Glass guard doors on a packaging cell are opened by a long round bar. This part holds the bar off the glass, at three points on each of eight doors; 288 are needed a year.

- Glass side: it sits on a rubber grommet with a rim 25 mm across, which stands 1.5 mm proud of the pane. A steel sleeve with a 7 mm bore runs through the grommet and ends level with the rim. Clamping force must go into that sleeve.
- Bar side: the bar is 30 mm in diameter with M6 threads 15 mm deep.
- One M6 × 60 screw comes from inside the cell. Its head seats 12.5 mm behind the rim's outer face, and it should engage the bar by at least 10 mm.
- A gloved hand needs at least 32 mm between bar and glass.
- A person may pull with 250 N.
- Hands and wiping cloths touch it daily.

The screw and the hand settle the length. Of the screw's 60 mm, 12.5 are used up at the glass. With 35 mm here, 12.5 mm remain in the bar's thread, and the hand has 36.5 mm including the grommet's rim.

The shape is a plain turned ring, 28 mm outside. That covers the 25 mm rubber rim all round, so no rubber shows. The bore of 6.6 mm clears the M6 screw and is smaller than the sleeve's 7 mm, so the end face bears on steel and the glass is never squeezed.

I turn it from 6061 bar and part it off, which needs no tooling. Black anodising stands up to hands and cleaning.

Both ends are flat. Against the round bar that gives contact along a line only, and the bar's coating may get marked there. A hollowed end would fit better but needs a second operation and has to be aligned; I accept the line.

Both outer edges have a 0.5 mm chamfer, turned before the post is parted off. A sharp edge at the bar end would stand up to 9.6 mm clear of the round bar, where it could cut a finger or catch a cloth. The chamfer leaves an end face 27 mm across, which still covers the rubber.

CAD program (CadQuery, mm):

```python
"""Handle post."""

import cadquery as cq

HANDLE_OFF = 35
CLEAR = {3: 3.4, 4: 4.5, 5: 5.5, 6: 6.6, 8: 9, 10: 11, 12: 13.5, 16: 17.5}

HANDLE_POST_D = 28
HANDLE_POST_CHAMFER = 0.5  # hands and cloths touch both outer edges
outside = HANDLE_POST_D
bore = CLEAR[6]

result = (
    cq.Workplane("XY")
    .circle(outside / 2)
    .extrude(HANDLE_OFF)
    .edges("%CIRCLE")
    .chamfer(HANDLE_POST_CHAMFER)
    .faces(">Z")
    .workplane()
    .hole(bore)
)
```
